This is the plug half of a sealed four-pole cable coupling. Depths run back from its front face; angles run anticlockwise, looking at that face.

- **Receptacle:** bore 13.0, opening to 13.2 at its mouth, 12 deep. The face stops on its ledge and squeezes an O-ring that sits in a gland of 11.2 diameter. Keys reach in to 5.7 from the axis, up to depth 11: 3.2 wide at 135°, 1.8 at 45, 225 and 315°.
- **Pins:** 1.57 round at (±2, ±2), reaching depth 6.4.
- **Sockets, pressed in from behind:** 3.0 square boxes at depths 8 to 20, leaves 1.5 wide forward to 1.7, barrels from 21.5.
- **Coupling ring, fitted from behind:** lugs clear 15.8 diameter. Its lip, bore 13.3 and 1.6 thick, pushes forward at depth 13.6 with 310 N. A 13 x 1 snap ring retains it.
- **Resin behind depth 16.8:** brings the same 310 N from the cable.

Damp, 0 to 60 °C, V-0; 20,000 a year.

The body has to locate, seal and carry 310 N from the resin to the ring. I mould it in PA6-GF30 V0, split along the axis, with one front core for the whole nose so that no seam crosses the sealing face.

The nose is 12.8 across at the face, 0.1 clear a side, and 12.3 long, so it seats before the flange reaches the receptacle's rim. Keyways have 0.1 of play. Entry holes of 1.8 carry 0.3 funnels for the pins.

Each socket cavity is 2.93 square where it grips the box, with a step at depth 8 that takes the pull of unmating. Behind the seat it widens for draft.

The 15.4 flange lets the lugs pass and gives the lip about 40 mm² to push on: 8 MPa. Behind it, a 2.2 seat leaves the 1.6 lip free to turn, and a 12.4 x 1.1 groove takes the snap ring. A second groove, 11.2 across, locks the resin on 34 mm², at 9 MPa.

The part in CadQuery (millimetres):

```python
"""Plug body."""

import math
import cadquery as cq

PITCH, ENTRY_D = 4, 1.8  # the contacts' square, and their holes
CAVITIES = [cq.Location((0, 0, 0), (0, 0, 1), 90 * quarter) * cq.Location((PITCH / 2, PITCH / 2, 0))
            for quarter in range(4)]
NOSE_R = 6.4
FIT = 0.1
FUNNEL, BORE_L = 0.3, 12  # lead-in at each hole; locked, the nose stands on the ledge at the end of the bore
MATED = cq.Location((0, 0, -BORE_L), (0, 1, 0), 180)  # one end, locked on the other
KEYS, KEY_H, KEY_AT = {45: 3.2, 135: 1.8, 225: 1.8, 315: 1.8}, 0.7, 1  # angle, looking at the receptacle's face, and width of the keys; MATED turns them over
DRAFT = 0.55
CHAMFER = 0.4
FILLET = 0.3
LEAN = 0.1
SLOPE = math.tan(math.radians(DRAFT))
CORE_R = 6.5
BOX_PRESS = 0.07
PLUG_L, NOSE_L, FACE_T, FLANGE_R, FLANGE_T = 21, BORE_L + 0.3, 1.4, 7.7, 1.3
WAIST_R, WAIST_AT, WAIST_L = 5.6, 18, 1.5  # the groove that the potting locks into
SEAT_AT, SEAT_L = NOSE_L + FLANGE_T, 2.2  # where the ring's lip runs
CLIP_AT = SEAT_AT + SEAT_L
CLIP_R, CLIP_SLOT = 6.2, 1.1  # the snap ring's groove, DIN 471 for a shaft of 13
CORNER = 0.75
BOX_W = 3
BOX_AT = 8
BOX_END = 20
BOX_SEAT_L = 3
LEAF_ROOM = 2


def socket_room():
    """Four cavities: room for the leaves, a step that stops the box, its seat, and a lead-in."""
    seat, free = BOX_W - BOX_PRESS, BOX_W - BOX_PRESS + 2 * SLOPE * (BOX_END - BOX_AT - BOX_SEAT_L)
    sections = [
        cq.Sketch().rect(width, width).vertices().fillet(CORNER + (width - BOX_W) / 2)
        .moved(cq.Location((0, 0, -depth)))
        for depth, width in ((BOX_AT, seat), (BOX_AT + BOX_SEAT_L, seat), (BOX_END, free), (PLUG_L, free + 2 * LEAN))
    ]
    leaves = (
        cq.Workplane("XY", origin=(0, 0, -BOX_AT))
        .rect(LEAF_ROOM, seat)
        .extrude(BOX_AT - FACE_T, taper=DRAFT)
    )
    room = cq.Workplane("XY").placeSketch(*sections).loft(ruled=True).union(leaves)
    return [room.val().moved(place) for place in CAVITIES]


def keys(play):
    """The receptacle's polarising keys, or with play the room that they need in the plug."""
    bars = cq.Workplane("XY")
    for angle, width in KEYS.items():
        bars = bars.union(
            cq.Workplane("XY", origin=(0, 0, -BORE_L))
            .center(NOSE_R - play, 0)
            .rect(2 * KEY_H, width + 2 * play)
            .extrude(BORE_L - KEY_AT + play, taper=DRAFT)
            .rotate((0, 0, 0), (0, 0, 1), angle)
        )
    return bars


waist = [(CORE_R, WAIST_AT - LEAN), (WAIST_R, WAIST_AT), (WAIST_R, WAIST_AT + WAIST_L), (CORE_R, WAIST_AT + WAIST_L + LEAN)]
outline = [(0, 0), (NOSE_R - CHAMFER, 0), (NOSE_R, CHAMFER), (NOSE_R + NOSE_L * SLOPE, NOSE_L), (FLANGE_R, NOSE_L),
           (FLANGE_R, SEAT_AT), (CORE_R, SEAT_AT), *waist, (CORE_R, PLUG_L), (0, PLUG_L)]
inside = (NOSE_L, SEAT_AT, WAIST_AT, WAIST_AT + WAIST_L)  # depths of the square inside corners

body = (
    cq.Workplane("XZ")
    .polyline([(r, -depth) for r, depth in outline])
    .close()
    .revolve(360, (0, 0, 0), (0, 1, 0))
    .edges("%CIRCLE")
    .filter(lambda e: e.radius() < FLANGE_R - 0.1 and any(abs(e.Center().z + depth) < 0.01 for depth in inside))
    .fillet(FILLET)
)
body = body.cut(
    cq.Workplane("XY", origin=(0, 0, -CLIP_AT)).circle(FLANGE_R).circle(CLIP_R).extrude(-CLIP_SLOT)
)
body = body.cut(cq.Workplane(obj=keys(FIT).val().moved(MATED)))
for room in socket_room():
    body = body.cut(cq.Workplane(obj=room))

result = (
    body.faces(">Z")
    .workplane(origin=(0, 0, 0))
    .rect(PITCH, PITCH, forConstruction=True)
    .vertices()
    .cskHole(ENTRY_D, ENTRY_D + 2 * FUNNEL, 90, depth=FACE_T)
)
```
